An indoor quadcopter of 0.57 kg will bump into walls at 1 m/s. This bumper covers the two ducts on one side of it. Datum: midway between the duct axes, x outward, y along the aircraft.

- Ducts at (0, ±50.5), 80.9 mm outside. Their hard lips, just above the bumper, are 92.8 mm across.
- It sits between decks 25 mm apart, against the upper one. Leads 1.6 mm high cross the lower deck.
- 5 mm posts stand at (0, ±93.8) and (37.5, ±28.9).
- Wiring needs the space inward of x = -47.5. Outward, stay within x = 66.
- It must stay on without adhesive and come off for replacement.
- One end of the bumper may take the whole blow before a lip touches the wall.
- 600 a year.

The blow is 0.5 x 0.57 x 1² = 0.29 J. A ring of 52 mm radius stands 5.6 mm proud of the lip. At 20 mm high it can give up about 3,500 mm³ before the lip touches, and at an assumed 0.15 MPa that absorbs 0.5 J.

Two such rings on a 101 mm pitch overlap, so both are one piece, with 5 mm fillets at the waist. The bores are 79.9 mm, stretched 0.5 mm in radius over the ducts; that grip replaces glue. The height leaves 5 mm below for the leads.

The inner side is cut flat at x = -46.5 to leave the wiring its space. Four notches, 5.4 mm wide, clear the posts and still leave 6 mm of foam outside them.

Every face is flat or straight through, so the guard is cut from 20 mm foam sheet, bores first while the sheet still holds it.

The model, in CadQuery:

```python
"""Foam guard. The right one; the left one is the same, turned round."""

from math import atan2, cos, degrees, radians, sin
import cadquery as cq

ROTOR_X, ROTOR_Y = 66.5, 50.5  # 167 across the diagonal
POST_D = 5
RING_POST_R = 43.3
INWARD = 30
DUCT_BORE = 78.5
DUCT_WALL = 1.2
FOAM_R, FOAM_T, FOAM_WAIST_R, FOAM_STRETCH = 52, 20, 5, 0.5
FOAM_FLAT_X, FOAM_NOTCH = 20, POST_D + 0.4  # cut back along the body, and notched for the posts


def polar(r, angle, centre=(0, 0)):
    return (centre[0] + r * cos(radians(angle)), centre[1] + r * sin(radians(angle)))


def inward(sx, sy):
    """The direction of a rotor's inward spoke."""
    return degrees(atan2(-sy * sin(radians(INWARD)), -sx * cos(radians(INWARD))))


OUTER_SPOKES = (120, 240)

bore = DUCT_BORE / 2 + DUCT_WALL - FOAM_STRETCH
posts = [(sy * ROTOR_Y, inward(1, sy) + a) for sy in (-1, 1) for a in OUTER_SPOKES]

guard = (
    cq.Workplane("XY")
    .pushPoints([(0, -ROTOR_Y)])
    .circle(FOAM_R)
    .extrude(FOAM_T)
    .union(cq.Workplane("XY").pushPoints([(0, ROTOR_Y)]).circle(FOAM_R).extrude(FOAM_T))
    .edges("|Z")
    .edges(cq.selectors.BoxSelector((-FOAM_R, -1, -1), (FOAM_R, 1, FOAM_T + 1)))
    .fillet(FOAM_WAIST_R)
)
guard = guard.cut(
    cq.Workplane("XY")
    .box(FOAM_R, 4 * FOAM_R, FOAM_T, centered=(False, True, False))
    .translate((FOAM_FLAT_X - ROTOR_X - FOAM_R, 0, 0))
)
guard = guard.cut(
    cq.Workplane("XY").pushPoints([(0, -ROTOR_Y), (0, ROTOR_Y)]).circle(bore).extrude(FOAM_T)
)
for y, a in posts:
    guard = guard.cut(
        cq.Workplane("XY")
        .pushPoints([polar(RING_POST_R - POST_D / 2, a, (0, y))])
        .slot2D(POST_D + FOAM_NOTCH, FOAM_NOTCH, a)
        .extrude(FOAM_T)
    )

result = guard
```
